Above a toy buggy's roof, this rack carries four forward-facing lamps and a dummy engine. Take x to the tail from mid-wheelbase, y from the car's middle and z from the ground. The roof's top is at z 181, and only this rack holds it down. Screws of 2.6 x 8 come up through its 1.6 mm skin at x 7, y ±27.5, and lamp leads through 4 mm holes at x -30.5, y ±9.2 and ±27.5. Each lamp is a chip 1.9 deep, 2.8 wide and 3.5 mm high. Cage plates flank the rack, their inner faces about 30 mm from the middle. Each gives a screw at x 19, z 190.6 and a 2.6 mm hole at x 51, z 189. The engine's underside lies at z 190, with screws from below at x 31 and 45 on the middle line. Children lift the 1.3 kg car by the rack, so 15 N, its weight and about a sixth more, pulls upward. Need: 50,000 a year.

Lamps, rails and engine mount become one ABS moulding, which saves joining four lamp housings by hand. Two rails, 3.8 mm wide and 6.6 mm deep, run at y ±27.5, joined by three bars 6 mm deep and two flat straps 3 mm thick for the engine. Rails and bars have rounded tops and undersides.

Each lamp housing stands on a hollow post over its hole in the roof. The leads rise inside it unseen, and the chip slides up into a close pocket behind three grille slots. Side cores form the grilles and the cage screws' holes.

Two more posts take the roof screws. At the rear, pegs enter the cage plates and need no screws.

The roof hangs on the rack, so a lift is held only from the cage screws at x 19 rearward. With 15 N spread along both rails, the front overhang of round 3.8 mm rails bends at about 14 MPa. Lifted by the front bar alone, each rail sees 7.5 N at 38 mm, which in a round one is 53 MPa, more than ABS stands. A round 3 mm front bar misses the load too: 15 N at its middle, between rails 55 mm apart, bends it at up to 78 MPa, where ABS yields near 40. That is why rails and bars are deeper than they are wide. The same pulls by the front bar give about 14.5 MPa in the rails and 15 MPa in the front bar, the narrowest of the three. The rails are deeper than the bars, so that each bar ends in their sides and not on their crests.

The engine straps are sized by the same load. In a strap 6.4 mm wide and 2 mm thick, the 3 mm screw hole at the middle leaves only 3.4 mm of the width. There 15 N gives up to 91 MPa in one strap, or 45 MPa in each if a lift by the engine loads both alike. The straps are therefore 9 mm wide and 3 mm thick, with their tops at z 190. One strap alone then sees at most 23 MPa, and the engine's 8 mm screws still reach 5 mm into it.

CAD program (CadQuery, mm):

```python
"""Roof rack."""

from math import radians, tan
import cadquery as cq

DRAFT = 1.0
RIB_DRAFT = 0.6
PILOT_D = 2.1
CLEAR_D = 3.0
SCREW_D, SCREW_L = 2.6, 8
SLIM_BOSS_D = 2 * SCREW_D
PEG_D = 2.4
SIDES = (-1, 1)
UP = (0, 0, 1)
DOWN = (0, 0, -1)
CAGE_Y = 36.5
CAGE_T = 2.5
CAGE_KNEE = 155
CAGE_LEAN = 0.19
ROOF_TOP = 181
RACK_NODES = [(19, 190.6), (51, 189)]
RACK_Y, RACK_W, RACK_POST_X = 27.5, 3.8, 7
RAIL_DEPTH, BAR_DEPTH = 6.6, 6  # for a lift by the front bar; the bars end in the rails' sides, below their crests
RACK_PATH = [(-21, 188.5), (-16, 188.5), (-8, 192), (12, 192), (27, RACK_NODES[1][1]), (54, RACK_NODES[1][1])]
LAMP_X, LAMP_Y, LAMP, LAMP_Z = -30.5, (9.2, RACK_Y), (-35, -22, 4.9), (185, 195)
LAMP_BORE = 4
LED_CHIP, LED_Z, GRILLE_PITCH, GRILLE_SLOTS, GRILLE_HALF = (1.9, 2.8, 3.5), 190, 2.6, (1.2, 1.8, 1.2), 3.5  # the LED looks forward through the middle slot
ENGINE_Z, ENGINE_SCREWS = 190, (31, 45)
STRAP_W, STRAP_T = 9, 3  # one strap bears a lift by the engine, beside its screw hole


def pad(x0, x1, y0, y1, z, height, draft=DRAFT):
    """A rectangle drawn up from z (down, if height is negative), narrowing by draft."""
    plane = cq.Plane(origin=((x0 + x1) / 2, (y0 + y1) / 2, z), xDir=(1, 0, 0), normal=UP if height > 0 else DOWN)
    return cq.Workplane(plane).rect(x1 - x0, y1 - y0).extrude(abs(height), taper=draft)


def boss(at, way, d, length, draft=RIB_DRAFT):
    """A round boss from its root; d holds at its tip."""
    if draft:
        return cq.Solid.makeCone(d / 2 + length * tan(radians(draft)), d / 2, length, cq.Vector(at), cq.Vector(way))
    return cq.Solid.makeCylinder(d / 2, length, cq.Vector(at), cq.Vector(way))


def pilot(at, way, depth, d=PILOT_D, draft=RIB_DRAFT):
    """A hole with a lead-in, for a tapping screw, a peg or a knurl."""
    plane = cq.Plane(origin=at, xDir=(1, 0, 0), normal=cq.Vector(1, 0, 0).cross(cq.Vector(way)))
    return (
        cq.Workplane(plane)
        .polyline([(0, 0), (d / 2 + 0.35, 0), (d / 2, 0.5), (d / 2 - depth * tan(radians(draft)), depth), (0, depth)])
        .close()
        .revolve(360, (0, 0), (0, 1))
    )


def rail(points, y, width, depth, bend):
    """A lengthwise bar along (x, z) points, with rounded top and bottom and bends of that radius."""
    path = cq.Workplane("XZ", origin=(0, y, 0)).moveTo(*points[0])
    corners = [cq.Vector(x, z, 0) for x, z in points]
    for before, corner, after in zip(corners, corners[1:], corners[2:]):
        into, out = (corner - before).normalized(), (after - corner).normalized()
        reach = bend * tan(into.getAngle(out) / 2)
        start, end = corner - into * reach, corner + out * reach
        path = path.lineTo(start.x, start.y).tangentArcPoint((end.x, end.y), relative=False)
    path = path.lineTo(*points[-1])
    x, z = points[0]
    return cq.Workplane("YZ", origin=(x, y, z)).slot2D(depth, width, 90).sweep(path)


def cross_bar(x, z, width, depth):
    """A straight bar from rail to rail, with rounded top and bottom."""
    return cq.Workplane("XZ", origin=(x, 0, z)).slot2D(depth, width, 90).extrude(RACK_Y, both=True)


def cage_y(z):
    """How far the middle of a cage side stands from the car's middle at the height z."""
    return CAGE_Y + CAGE_T / 2 - CAGE_LEAN * max(z - CAGE_KNEE, 0)


def lamp_pod():
    (front, rear, half), (low, top), middle = LAMP, LAMP_Z, RACK_PATH[0][1]
    upper, lower = [
        pad(front, rear, -half, half, middle, height, 2).edges("not #Z").fillet(1.2)
        for height in (top - middle, low - middle)
    ]
    pod = upper.union(lower)
    pod = pod.cut(
        cq.Workplane("XZ")
        .polyline([(rear - 7, top), (rear, top), (rear, top - 2.4)])
        .close()
        .extrude(half, both=True)
    )
    pod = pod.cut(pad(LAMP_X + 3.4, rear - 1.5, 1.5 - half, half - 1.5, low, 6.2))
    for k, slot in enumerate(GRILLE_SLOTS, -1):
        z = LED_Z + k * GRILLE_PITCH
        centered = (False, True, True)
        pod = pod.cut(cq.Workplane().box(2.2, 2 * half, slot, centered=centered).translate((front - 1, 0, z)))
        length = LAMP_X - LED_CHIP[0] / 2 - front
        pod = pod.cut(cq.Workplane().box(length, 2 * GRILLE_HALF, slot, centered=centered).translate((front, 0, z)))
    return pod


(front, front_z), (_, top_z) = RACK_PATH[0], RACK_PATH[2]
rack = cq.Workplane()
for x, z, width in ((front - 0.6, front_z, 3), (RACK_PATH[2][0] - 4, (front_z + top_z) / 2, 3.2), (RACK_POST_X, top_z, 3.4)):
    rack = rack.add(cross_bar(x, z, width, BAR_DEPTH))
rack = rack.combine()
for side in SIDES:
    rack = rack.union(rail([(front - 2, front_z), *RACK_PATH[1:]], side * RACK_Y, RACK_W, RAIL_DEPTH, 8))

screws = [(x, 0) for x in ENGINE_SCREWS]
straps = (
    cq.Workplane(origin=(0, 0, ENGINE_Z - STRAP_T))
    .pushPoints(screws)
    .rect(STRAP_W, 2 * RACK_Y)
    .pushPoints(screws)
    .circle(CLEAR_D / 2)
    .extrude(STRAP_T)
)
rack = rack.union(straps)

pod = lamp_pod()
for side in SIDES:
    for y in LAMP_Y:
        rack = rack.union(pod.translate((0, side * y, 0)))
    for y in LAMP_Y:  # each post carries its pod and covers the lamp's leads
        rack = rack.union(boss((LAMP_X, side * y, LAMP_Z[0]), DOWN, LAMP_BORE + 2, LAMP_Z[0] - ROOF_TOP))
        rack = rack.cut(boss((LAMP_X, side * y, ROOF_TOP), UP, LAMP_BORE - 0.05, LAMP_Z[0] + 2.4 - ROOF_TOP))
        half_x, half_y = LED_CHIP[0] / 2 + 0.1, LED_CHIP[1] / 2 + 0.1
        seat = (LAMP_X - half_x, LAMP_X + half_x, side * y - half_y, side * y + half_y)
        rack = rack.cut(pad(*seat, LAMP_Z[0], LED_Z + LED_CHIP[2] / 2 - LAMP_Z[0], RIB_DRAFT))
    rack = rack.union(boss((RACK_POST_X, side * RACK_Y, top_z), DOWN, SLIM_BOSS_D, top_z - ROOF_TOP))
    rack = rack.cut(pilot((RACK_POST_X, side * RACK_Y, ROOF_TOP), UP, 9))
    x, z = RACK_NODES[1]
    rack = rack.union(boss((x, side * RACK_Y, z), (0, side, 0), PEG_D, cage_y(z) + CAGE_T / 2 - RACK_Y, 0))

# The two bosses by which the rack is screwed between the cage sides.
x, z = RACK_NODES[0]
face, depth = cage_y(z) - CAGE_T / 2, SCREW_L - CAGE_T + 0.7
for side in SIDES:
    rack = rack.union(boss((x, side * face, z), (0, -side, 0), SLIM_BOSS_D, depth + 1.2, 0))
    rack = rack.cut(pilot((x, side * face, z), (0, -side, 0), depth))

result = rack
```
